The nose wheel trails behind a sprung rod on a swinging arm, and that arm is yours. 40 a year.

Datum is its pivot, a 6 mm pin through the foot of the 20 mm rod. The wheel's M8 axle is 99 mm behind, and the tyre is 154 mm in diameter and 42 wide. In front, 96 mm from the pivot, a 5 mm pin joins a 6 mm thick link, which stops the arm from swinging freely and also steers it. All three axes are parallel and in one plane. The arm must stay clear of the tyre, and must not let the rod or the link wobble sideways.

A hard landing pushes the wheel up with 600 N, square to the arm. Expect grit, water and frost.

All three axes lie in one plane, so the whole arm can be a flat profile, milled from 14 mm 6061 plate and cross-drilled. It needs no welding and stays true.

The rear prongs are 9 mm thick and 52 mm apart, which leaves 5 mm on each side of the tyre. The middle has a 20.4 mm slot for the rod, and the front a 6.3 mm slot for the link, so both are guided closely.

The pivot is the weakest section. Two cheeks, 7.8 × 14 mm with a 6 mm hole, have a modulus of 470 mm³. 600 N × 99 mm is 59 N m, or 127 MPa against a yield of 240. The prongs see about 70 MPa at their roots.

The pin holes are reamed to 4.98 and 5.98 mm, so the dowels press in and turn in the link and the rod instead. Most corners of the outline have 5 mm radii. Tumbling and anodising finish it.

CAD program (build123d, mm):

```python
"""Fork."""

from build123d import *

FORK_FRONT, FORK_REAR, FORK_THICK, FORK_GAP, PRONG = 96, 99, 14, 52, 9
LINK_THICK = 6
ROD_D = 20


def hole(at, d, depth, **more):
    """A drilled hole from a place's origin along its -z."""
    return {"at": at, "d": d, "depth": depth, **more}


def toward(origin, direction):
    """A place whose z points that way."""
    return Location(Plane(origin, z_dir=direction))


def rod(at, d, length):
    return Solid.make_cylinder(d / 2, length, Plane(at))


def bores(holes):
    def bore(at, d, depth, countersink=None, tap=None, ream=None):
        if countersink:
            return at * Rot(0, 0, 30) * turned([(d, -depth), (d, (d - countersink) / 2), (countersink, 0)])
        return rod(at * Pos(0, 0, -depth), tap or ream or d, depth)

    return [bore(**h) for h in holes]


def plate(outline, thick, plane=Plane.XZ):
    """A flat piece, centred on the plane of its outline."""
    with BuildPart() as piece:
        extrude(plane * outline, amount=thick / 2, dir=plane.z_dir, both=True)
    return piece.part


def turned(outside, inside=()):
    """A piece of revolution about z, from its outside and its bore as (diameter, z) with z rising."""
    inside = list(inside) or [(0, outside[0][1]), (0, outside[-1][1])]
    with BuildPart() as piece:
        with BuildSketch(Plane.XZ):
            Polygon(*[(d / 2, z) for d, z in [*outside, *inside[::-1]]], align=None)
        revolve(axis=Axis.Z)
    return piece.part


def cross_hole(x, z, half, d, **more):
    return hole(toward((x, half, z), (0, 1, 0)), d, 2 * half + 4, **more)


def fork_outline():
    outer, inner = FORK_GAP / 2 + PRONG, FORK_GAP / 2
    side = [(-FORK_FRONT - 8, 10), (-55, 10), (-22, 18), (6, 18), (24, outer), (FORK_REAR + 10, outer), (FORK_REAR + 10, inner), (30, inner), (15, ROD_D / 2 + 0.2), (-22, ROD_D / 2 + 0.2)]
    with BuildSketch() as fork:
        Polygon(*[(x, -y) for x, y in side], *side[::-1], align=None)
        fillet([v for v in fork.vertices() if -FORK_FRONT < v.X < FORK_REAR], 5)
        with Locations((-FORK_FRONT - 10, 0)):
            SlotOverall(52, LINK_THICK + 0.3, mode=Mode.SUBTRACT)
    return fork.sketch


def fork_holes():
    return [cross_hole(-FORK_FRONT, 0, 10, 4.8, ream=4.98), cross_hole(0, 0, 18, 5.8, ream=5.98), cross_hole(FORK_REAR, 0, FORK_GAP / 2 + PRONG, 8.1)]


solid = plate(fork_outline(), FORK_THICK, Plane.XY)
holes = fork_holes()

with BuildPart() as piece:
    add(solid)
    add(bores(holes), mode=Mode.SUBTRACT)

result = piece.part
```
